- Hangs a spinning spray head under a drone's arm and swings aside if it is knocked.
- Datum: the pivot, on the stalk's centreline; pivot screw M6 along y, z up.
- Bracket side: a 24 mm friction washer bears on the stalk at y −14.3; inside, an 18 mm washer and spring clamp it.
- A ledge 28 mm wide lies 14.7 mm above the pivot, over the bracket side only. It must end the swing at 90° each way.
- Spray motor: 44 mm across, its top at z −149, with M3 threads in its sides at x ±22, z −158.
- The disc may stand up to 2° out of level.
- An 8 mm hose and a 4 mm cable enter from above and run down to the motor.
- Head: about 0.25 kg, 0.18 N m of torque.
- Pesticide, sun; 600 a year.

The hose and cable need a sheltered way down, so the stalk is a hollow post, moulded in PA6-GF30 with 3 mm walls.

It starts 28 mm square at the top, which gives the friction washer a flat, and ends nearly round with a 44 to 45 mm socket for the motor. It widens downward all the way, so the core draws out below. That taper tilts the flat by 1.4°. I let the stalk hang by its flat and accept the same tilt at the disc.

The top is rounded about the pivot at 13.8 mm, so it turns under the ledge; at 90° a flank comes to rest against it. The far side is cut open at the top for the hose, the cable and the key of the pivot screw. Two outside ribs on each of the faces square to the pivot screw stiffen the narrow part. The screw holes are drilled afterwards, which spares side cores.

CAD program (build123d, mm):

```python
"""Stalk."""

import math
from collections import namedtuple
from build123d import *

Bore = namedtuple("Bore", "at way d depth kind blind fine", defaults=("drill", False, None))  # kind: drill, flat, tap or ream; fine: a pitch
PITCH = {3: 0.5, 4: 0.7, 5: 0.8, 6: 1.0, 8: 1.25, 10: 1.5}
LEAD_IN = 0.3
X = Vector(1, 0, 0)
Y = Vector(0, 1, 0)
BOTH = (1, -1)


def slope(angle):
    return math.tan(math.radians(angle))


STALK_WALL = 3
STALK_ROWS = [(14, 28, 4), (-112, 34, 12), (-148, 50, 22), (-166, 51, 22.5)]  # height, width, corner radius
STALK_RIB_X, STALK_RIB_ROWS = 5, [(-18, 0.7, 14), (-26, 0.8, 17), (-140, 1.9, 20)]  # height, half thickness, reach
STALK_LEAN = math.degrees(math.atan((STALK_ROWS[1][1] - STALK_ROWS[0][1]) / 2 / (STALK_ROWS[0][0] - STALK_ROWS[1][0])))
STALK_FACE = STALK_ROWS[0][1] / 2 + STALK_ROWS[0][0] * slope(STALK_LEAN)
ATOMIZER_SCREW_Z = -158


def facing(at, out):
    """A place whose z points along out, as a screw's head does."""
    return Plane(Vector(at), z_dir=Vector(out)).location


def cut(*shapes):
    add(list(shapes), mode=Mode.SUBTRACT)


def outline(corners, plane=Plane.XY):
    """A sketch through corners (x, y) or (x, y, radius)."""
    with BuildSketch() as sketch:
        points = [tuple(c)[:2] for c in corners]
        Polygon(*(points if area(points) > 0 else points[::-1]), align=None)
        for x, y, radius in (c for c in map(tuple, corners) if len(c) == 3 and c[2]):
            fillet(sketch.vertices().sort_by_distance((x, y, 0))[0], radius)
    return plane * sketch.face()


def area(points):
    return sum(a[0] * b[1] - b[0] * a[1] for a, b in zip(points, [*points[1:], points[0]])) / 2


def level(z):
    return Plane.XY.offset(z)


def drill(bores):
    """Cuts holes. Threads are plain; a blind one has its core hole two pitches deeper; threads and fits have a lead-in."""
    holes = []
    for bore in bores:
        (at, way, d, depth, kind, blind, _), (core, deep) = bore, core_hole(bore)
        mouth = [(d / 2 + LEAD_IN, 0), (d / 2, LEAD_IN)] if kind in ("tap", "ream") else [(d / 2, 0)]
        point = [(core / 2, depth), (core / 2, deep), (0, deep + 0.3 * core)] if blind else [(0, depth)]
        holes.append(facing(at, way) * Solid.revolve(outline([(0, 0), *mouth, (d / 2, depth), *point], Plane.XZ), 360, Axis.Z))
    cut(*holes)


def pitch_of(bore):
    return bore.fine or PITCH[bore.d]


def core_hole(bore):
    """Diameter and depth of the drill that goes before a tap or reamer."""
    if bore.kind == "tap":
        return round(bore.d - pitch_of(bore) + 0.01, 1), bore.depth + 2 * pitch_of(bore)
    return bore.d - (0.2 if bore.d < 13 else 0.5) * (bore.kind == "ream"), bore.depth


def stalk_body(wall=0.0):
    with BuildPart() as body:
        for z, width, radius in STALK_ROWS:
            with BuildSketch(level(z)):
                RectangleRounded(width - 2 * wall, width - 2 * wall, radius - wall)
        loft(ruled=True)
    return body.part


def stalk_outside():
    """Rounded about the pivot, and cut open on the far side for the hose and the key."""
    top = STALK_ROWS[0][0]
    with BuildPart() as body:
        add(stalk_body())
        for x in (STALK_RIB_X, -STALK_RIB_X):
            loft([outline([(x - w, -y), (x + w, -y), (x + w, y), (x - w, y)], level(z)) for z, w, y in STALK_RIB_ROWS], ruled=True)
        with BuildSketch(Plane.XZ):
            with Locations((0, 1)):
                Rectangle(40, top, align=(Align.CENTER, Align.MIN))
            Circle(top - 0.2, mode=Mode.SUBTRACT)
        extrude(amount=20, both=True, mode=Mode.SUBTRACT)
        extrude(outline([(-6, top), (8, -10), (20, -10), (20, top)], Plane.YZ), 20, both=True, mode=Mode.SUBTRACT)
    return body.part


def stalk_blank():
    with BuildPart() as stalk:
        add(stalk_outside())
        cut(stalk_body(STALK_WALL))
    return stalk.part


ATOMIZER_SCREW_X = (STALK_ROWS[2][1] + STALK_ROWS[3][1]) / 4 + 0.1
STALK_AXIS = Y.rotate(Axis.X, -STALK_LEAN)
STALK_BORES = [Bore(STALK_AXIS * -(STALK_FACE + 0.1), STALK_AXIS, 6.2, STALK_WALL + 1),
               *(Bore((s * ATOMIZER_SCREW_X, 0, ATOMIZER_SCREW_Z), X * -s, 3.4, STALK_WALL + 1) for s in BOTH)]

with BuildPart() as stalk:
    add(stalk_blank())
    drill(STALK_BORES)

result = stalk.part
```
